The spring balancer of a palletizing robot rocks through about 36° on two quenched and tempered steel pins of 39.98 mm. We need the plain bearing between pin and aluminium housing, two per robot, 600 a year.

Each side of the housing has a blind bore of 47 mm, 24 mm deep from the outer face. The first 4 mm belong to a seal. Grease comes out of a 3 mm hole in the pin's side, 14 mm from that face, and has to reach the whole running surface. The springs pull with up to 22 kN, shared by both sides. Motion is slow and reversing, two shifts a day in a dusty hall. The bearing must stay put in the housing without screws.

Slow rocking under steady load never builds a grease film, so I want a bronze that tolerates boundary friction on a tempered steel pin. Phosphor bronze does, and the bush is turned from it in two chuckings.

It fills the 20 mm behind the seal. Each side carries 11 kN; on a 40 mm pin, less the 3 mm groove and the lead-ins, that is about 17 MPa.

The outside is 47.08 mm, so the bush is pressed in and needs no other hold. The bore is turned to 40.15 mm. Pressing closes it somewhat, and the allowance of 0.17 mm over the pin keeps it running free.

A ring groove, 42 mm across and 3 mm wide, lies at mid-length, exactly over the pin's grease hole. It carries grease all the way round at any angle of the balancer. Lead-ins of 0.5 mm at the ends help both bush and pin to enter.

The part in CadQuery (millimetres):

```python
"""Trunnion bush. Z runs along the pin into the housing, whose outer face is at z = 74; the bush lies from z = 78 to 98."""

import cadquery as cq

BALANCER_Y = 208
LEAD_IN = 0.5
PRESS = 0.04
WALL_Y = -8
CAN_BOSS = (38, 142)
TRUNNION_D = 40
TRUNNION_BUSH_D = 47
TRUNNION_SEAT = 24
TRUNNION_SEAL, TRUNNION_MOUTH, TRUNNION_GREASE_Z = (TRUNNION_D, TRUNNION_BUSH_D, 4), BALANCER_Y - CAN_BOSS[1] - WALL_Y, 88  # z of the housing's outer face and of the pin's grease hole
TRUNNION_FLOOR = TRUNNION_MOUTH + TRUNNION_SEAT
TRUNNION_BUSH = (TRUNNION_MOUTH + TRUNNION_SEAL[2], [(TRUNNION_BUSH_D + 2 * PRESS, TRUNNION_FLOOR)],
                 [(TRUNNION_D + 0.15, TRUNNION_GREASE_Z - 1.5), (TRUNNION_D + 2, TRUNNION_GREASE_Z + 1.5), (TRUNNION_D + 0.15, TRUNNION_FLOOR)])

start, [(outside_d, end)], [(bore_d, groove_start), (groove_d, groove_end), _] = TRUNNION_BUSH

groove = (
    cq.Workplane("XY", origin=(0, 0, groove_start))
    .circle(groove_d / 2)
    .extrude(groove_end - groove_start)
)

piece = (
    cq.Workplane("XY", origin=(0, 0, start))
    .circle(outside_d / 2)
    .circle(bore_d / 2)
    .extrude(end - start)
    .faces("<Z or >Z")
    .edges()
    .chamfer(LEAD_IN)
    .cut(groove)
)

result = piece
```
